Six of these contacts connect a signal tower's terminal board to the first light module, so 120,000 are needed a year. Heights count from the base's shoulder, angles from the place where the module's pin stops. The pin is a 1.2 mm wire on a 15 mm radius with its tip at 5.4 high. It swings in from 25 degrees, and should end up sprung inward by 0.7 mm, pressing outward with 2 to 3.5 N. A fixed rib, centred 1.5 mm past the stopping place, offers backing at radius 16.1. The board lies from -7.1 to -5.5 high, over a floor at -9.5, and takes soldered tails in 1.4 mm holes. The next contact is 40 degrees away. The current is up to 225 mA at 24 V.

A bent wire does the whole job: tail, upright and contact leg in one piece. Phosphor bronze of 1.2 mm carries 225 mA with ease, and tin makes it solderable.

The leg is a straight chord 15.5 mm from the axis. A pin of the same thickness can pass it only at 15.5 - 1.2 = 14.3 mm, so it is pushed in by the wanted 0.7 mm. It touches over the last 17 degrees or so and wipes about 4.5 mm of leg. The leg runs 2.5 mm past the stopping point, across the rib that backs it.

The upright stands 20 degrees round at radius 16.5, outside the pin's path. Its tail ends at -9, which leaves 1.9 mm under the board for solder and 0.5 mm above the floor. The single bend has a 2.5 mm radius, about twice the wire, and is made on a wire former.

CAD program (FreeCAD, mm):

```python
"""Base contact."""

import FreeCAD as App
import Part
from FreeCAD import Vector
from math import cos, radians, sin

SPACING = 40
WIRE_D = 1.2
BEND_R = 2.5
PIN_R = 15
PRELOAD = 0.7
LEG_R, LEG_Z, LEG_TIP = PIN_R + WIRE_D - PRELOAD, 6.5, 2.5
RISER = SPACING / 2
BOARD_T = 1.6
TERMINALS_Z = -7.1
TAIL_L = 3.5


def polar(r, angle, z=0):
    return Vector(r * cos(radians(angle)), r * sin(radians(angle)), z)


def riser(at, z=0):
    """Upright of a wire whose leg touches its pin on +x."""
    return polar(LEG_R / cos(radians(at)), at, z)


def leg(riser_at, z):
    return [riser(riser_at, z), Vector(LEG_R, -LEG_TIP, z)]


BASE_PATH = [riser(RISER, TERMINALS_Z + BOARD_T - TAIL_L)] + leg(RISER, LEG_Z)
start, corner, tip = BASE_PATH

bend_start = corner - Vector(0, 0, BEND_R)
bend_end = corner - Vector(0, BEND_R, 0)
bend_centre = corner - Vector(0, BEND_R, BEND_R)
bend_mid = bend_centre + Vector(0, BEND_R * cos(radians(45)), BEND_R * sin(radians(45)))

path = Part.Wire([
    Part.LineSegment(start, bend_start).toShape(),
    Part.Arc(bend_start, bend_mid, bend_end).toShape(),
    Part.LineSegment(bend_end, tip).toShape(),
])
profile = Part.Wire([Part.makeCircle(WIRE_D / 2, start, Vector(0, 0, 1))])
wire = path.makePipeShell([profile], True, False)

result = wire
Part.show(result)
```
